Datum: the chassis' top face (height 0), x aft from the drive shaft, mm.

- Covers the electronics box and cables on top of a pipe crawler.
- Chassis: ±51.5 wide, x −33 to 329, flat, able to take M3 threads beside the box.
- Box: ±39 wide, 28 high, with a vent up to 29.
- Tether clamp: x 273 to 329, ±38 wide, 29 high. A raised middle, ±21 wide and 31 high, holds its screws, which must stay reachable.
- A cable duct, ±34 wide and 22 high, enters at the front.
- The pipe's wall has a radius of 70 about a line 14 below the datum.
- Loads: knocks and scraping only. It is washed down and lifted off for service.
- Make three a year.

The hood guards against knocks and carries nothing, so 1 mm stainless 304 is enough, laser-cut and folded. A hat section needs four bends and gives its own screw flanges.

It is 82 mm wide and 31 mm high outside. That leaves 1 mm over the vent and 2 mm beside the clamp. Its upper corner is √(41² + 45²) = 61 mm from the pipe's centre, 9 mm clear of the wall.

A notch 48 mm wide in the roof lets the clamp's raised middle stand flush, so its screws can be reached with the hood on. The seam is 3 mm at each side and 1 mm ahead.

The front is open for the duct, and the clamp fills the rear. Twelve M3 screws hold the flanges: ten in 22 mm slots, and two in round holes that fix the hood lengthwise.

The part in CadQuery (millimetres):

```python
"""Hood. Here z counts from the floor, so the chassis' top, the brief's height 0, is at z = 78."""

import cadquery as cq

SIDES = (-1, 1)  # near, far
CLEARANCE = {1.4: 1.6, 2: 2.4, 3: 3.4, 4: 4.5, 5: 5.5, 6: 6.6}
CHASSIS_HALF = 51.5
CHASSIS_TOP = 78
THIN = 1.0
HOOD_X, HOOD_HALF, HOOD_TOP, HOOD_SCREW_Y = (-31, 327), 41, 109, 47
HOOD_SLOT_XS, HOOD_HOLE_X = [-3 + 78 * k for k in range(5)], 34
HOOD_PROFILE = [(-CHASSIS_HALF, CHASSIS_TOP + THIN), (-HOOD_HALF, CHASSIS_TOP + THIN), (-HOOD_HALF, HOOD_TOP),
                (HOOD_HALF, HOOD_TOP), (HOOD_HALF, CHASSIS_TOP + THIN), (CHASSIS_HALF, CHASSIS_TOP + THIN)]
HOOD_INSIDE = [(-CHASSIS_HALF, CHASSIS_TOP), (-HOOD_HALF + THIN, CHASSIS_TOP), (-HOOD_HALF + THIN, HOOD_TOP - THIN),
               (HOOD_HALF - THIN, HOOD_TOP - THIN), (HOOD_HALF - THIN, CHASSIS_TOP), (CHASSIS_HALF, CHASSIS_TOP)]
CLAMP_X = 301
CLAMP_L = 56
CLAMP_BOSS_HALF = 21
CLAMP_SEAM = (1, 3)


def round_off(body, corners, radius):
    """Fillets the lengthwise edges that run through the corners (y, z)."""
    middle = sum(HOOD_X) / 2
    for y, z in corners:
        body = body.edges(cq.selectors.NearestToPointSelector((middle, y, z))).fillet(radius)
    return body


hood = (
    cq.Workplane("YZ")
    .workplane(offset=HOOD_X[0])
    .polyline(HOOD_PROFILE + HOOD_INSIDE[::-1])
    .close()
    .extrude(HOOD_X[1] - HOOD_X[0])
)

# the bends: the outside of each has twice the radius of its inside
hood = round_off(hood, [HOOD_INSIDE[1], HOOD_PROFILE[2], HOOD_PROFILE[3], HOOD_INSIDE[4]], 2 * THIN)
hood = round_off(hood, [HOOD_PROFILE[1], HOOD_INSIDE[2], HOOD_INSIDE[3], HOOD_PROFILE[4]], THIN)

slots = (
    cq.Workplane("XY", origin=(0, 0, CHASSIS_TOP))
    .pushPoints([(x, s * HOOD_SCREW_Y) for x in HOOD_SLOT_XS for s in SIDES])
    .slot2D(22, CLEARANCE[3])
    .extrude(THIN)
)
holes = (
    cq.Workplane("XY", origin=(0, 0, CHASSIS_TOP))
    .pushPoints([(HOOD_HOLE_X, s * HOOD_SCREW_Y) for s in SIDES])
    .circle(CLEARANCE[3] / 2)
    .extrude(THIN)
)

# the tether clamp's top stands in this notch
notch_x = CLAMP_X - CLAMP_L / 2 - CLAMP_SEAM[0]
notch = (
    cq.Workplane("XY", origin=(notch_x, 0, HOOD_TOP - THIN))
    .box(HOOD_X[1] + 5 - notch_x, 2 * (CLAMP_BOSS_HALF + CLAMP_SEAM[1]), THIN, centered=(False, True, False))
    .edges("|Z")
    .fillet(1)
)

result = hood.cut(slots).cut(holes).cut(notch)
```
